Each motor of a 0.8 kg camera drone sits on an arm that can be replaced after a crash. Positions are for the front right arm, from the frame's centre, x to starboard, y forward.

- Motor at (102, 80.5): up to 28 mm across, M3 screws on a 16 or 19 mm bolt circle, shaft end up to 7 mm across.
- The root lies between two flat plates, held by M3 screws at (22, 20.5), (15.25, 15.25) and (10, 10).
- The neighbouring arms end on the planes x = 0 and y = 0. An 8 mm square key sits on the origin.
- Thrust of 16 N may lift the motor 1 mm at most.
- It survives 100 N sideways at the motor.
- Mass: 18 g at most.
- One shape fits all four corners.
- 6,000 a year, plus spares.

Stiffness at 18 g decides the material. Carbon-fibre epoxy sheet (50 GPa), 5.5 mm thick and on average 13 mm wide, lets the motor rise 0.6 mm over the 100 mm from the outermost screw. At 4.5 mm it would rise 1.1 mm. Aluminium of equal stiffness would weigh about 26 g.

The arm is routed flat and chamfered on both faces, so it can be turned over for the opposite side.

The shank tapers from 16 mm to about 10 mm as the moment falls; 100 N sideways gives 53 MPa at its first taper point. The root is solid and ends in two faces on the centre planes, with a notch for the key, so neighbours and key stop it swivelling. Its outermost hole is 3.1 mm, close on the screw; the other two are 3.2 mm.

Four radial slots take both bolt circles, and an 8.5 mm bore clears the shaft. The nose reaches 18.9 mm past the motor's axis, about 5 mm beyond the motor, and takes the first knock.

The model, in FreeCAD:

```python
"""Arm. The same arm, turned over, serves the other side.

Drawn along its own x, from the root screw at (22, 20.5) of the frame to the motor; z = 0 is the underside of the front right arm.
"""

import math
import FreeCAD as App
import Part
from FreeCAD import Vector

ARM_T = 5.5
EDGE_CHAMFER = 0.4
M3_CLEAR = 3.2
CLAMP = (22, 20.5)
MOTOR = (102, 80.5)
BAY_LARGE = 30.5
BAY_SMALL = 20
ARM_LENGTH = math.dist(CLAMP, MOTOR)
ARM_ANGLE = math.degrees(math.atan2(MOTOR[1] - CLAMP[1], MOTOR[0] - CLAMP[0]))
ARM_SHANK = [(-2, 8, 100), (21, 6.4, 200), (82.3, 4.8, 20)]
MOTOR_PAD = [(-7.4, 12.2, 4), (1.2, 9.3, 14), (7.8, 10.8, 4.5)]  # from the motor's axis
NOSE_TIP = (24.2, 6.5)  # corner ahead of the motor, radius
NOSE_WINDOW = [(18.5, 0, 2.3), (9.3, 4.8, 2.3)]
MOTOR_BORE = 8.5
MOTOR_CIRCLES = (16, 19)  # standard M3 bolt circles of FPV motors
ROOT_ALONG, ROOT_ACROSS = 14, 8  # the roots butt on one another along the frame's centre lines, out to these corners
ROOT_RADIUS = 0.8
ROOT_HOLE = 3.1  # close on the clamp screw, so that the root cannot back away from its neighbours
KEY_SIDE = 8
KEY_PLAY, NOTCH_RADIUS = 0.02, 1.5  # a side; the notch's corner


def rounded(corners):
    """A face through corners (x, y, radius)."""
    points = [Vector(x, y, 0) for x, y, r in corners]
    arcs = []
    for i, corner in enumerate(points):
        r = corners[i][2]
        back = (points[i - 1] - corner).normalize()
        ahead = (points[(i + 1) % len(points)] - corner).normalize()
        inward = (back + ahead).normalize()
        half = back.getAngle(ahead) / 2
        reach = r / math.tan(half)
        arcs.append((corner + back * reach, corner + inward * (r / math.sin(half) - r), corner + ahead * reach))
    edges = []
    for i, arc in enumerate(arcs):
        edges.append(Part.LineSegment(arcs[i - 1][2], arc[0]).toShape())
        edges.append(Part.Arc(*arc).toShape())
    return Part.Face(Part.Wire(edges))


def slot(length, width):
    """A face along x, length between the centres of its ends."""
    x, r = length / 2, width / 2
    return Part.Face(Part.Wire([
        Part.LineSegment(Vector(-x, -r, 0), Vector(x, -r, 0)).toShape(),
        Part.Arc(Vector(x, -r, 0), Vector(x + r, 0, 0), Vector(x, r, 0)).toShape(),
        Part.LineSegment(Vector(x, r, 0), Vector(-x, r, 0)).toShape(),
        Part.Arc(Vector(-x, r, 0), Vector(-x - r, 0, 0), Vector(-x, -r, 0)).toShape(),
    ]))


def on_arm(x, y):
    """A place of the frame, as the front right arm sees it."""
    turn = App.Rotation(Vector(0, 0, 1), -ARM_ANGLE)
    place = turn.multVec(Vector(x - CLAMP[0], y - CLAMP[1], 0))
    return place.x, place.y


ARM_HOLES = {ROOT_HOLE: [(0, 0)], M3_CLEAR: [on_arm(pitch / 2, pitch / 2) for pitch in (BAY_LARGE, BAY_SMALL)]}


def arm_outline():
    side = ARM_SHANK + [(ARM_LENGTH + x, y, r) for x, y, r in MOTOR_PAD]
    # The root is solid; it bears on the key and on both its neighbours, which keeps the arm from swivelling
    notch = KEY_SIDE / 2 + KEY_PLAY
    root = [(0, ROOT_ALONG, ROOT_RADIUS), (0, notch, ROOT_RADIUS), (notch, notch, NOTCH_RADIUS), (notch, 0, ROOT_RADIUS), (ROOT_ACROSS, 0, ROOT_RADIUS)]
    return rounded([(*on_arm(x, y), r) for x, y, r in root] + [(x, -y, r) for x, y, r in side] + [(ARM_LENGTH + NOSE_TIP[0], 0, NOSE_TIP[1])] + side[::-1])


def arm_windows():
    small, large = MOTOR_CIRCLES
    tip, (x, y, r) = NOSE_WINDOW
    faces = [Part.Face(Part.Wire(Part.Circle(Vector(0, 0, 0), Vector(0, 0, 1), MOTOR_BORE / 2).toShape()))]
    for angle in (45, 135, 225, 315):
        radial = slot((large - small) / 2, M3_CLEAR).translated(Vector((small + large) / 4, 0, 0))
        faces.append(radial.rotated(Vector(0, 0, 0), Vector(0, 0, 1), angle))
    faces.append(rounded([tip, (x, y, r), (x, -y, r)]))
    return [face.translated(Vector(ARM_LENGTH, 0, 0)) for face in faces]


plate = arm_outline().extrude(Vector(0, 0, ARM_T))
rims = [e for e in plate.Edges if abs(e.CenterOfMass.z - ARM_T / 2) > ARM_T / 4]
plate = plate.makeChamfer(EDGE_CHAMFER, rims)

cutouts = [face.extrude(Vector(0, 0, ARM_T)) for face in arm_windows()]
for d, places in ARM_HOLES.items():
    for x, y in places:
        cutouts.append(Part.makeCylinder(d / 2, ARM_T, Vector(x, y, 0)))

result = plate.cut(cutouts)
Part.show(result)
```
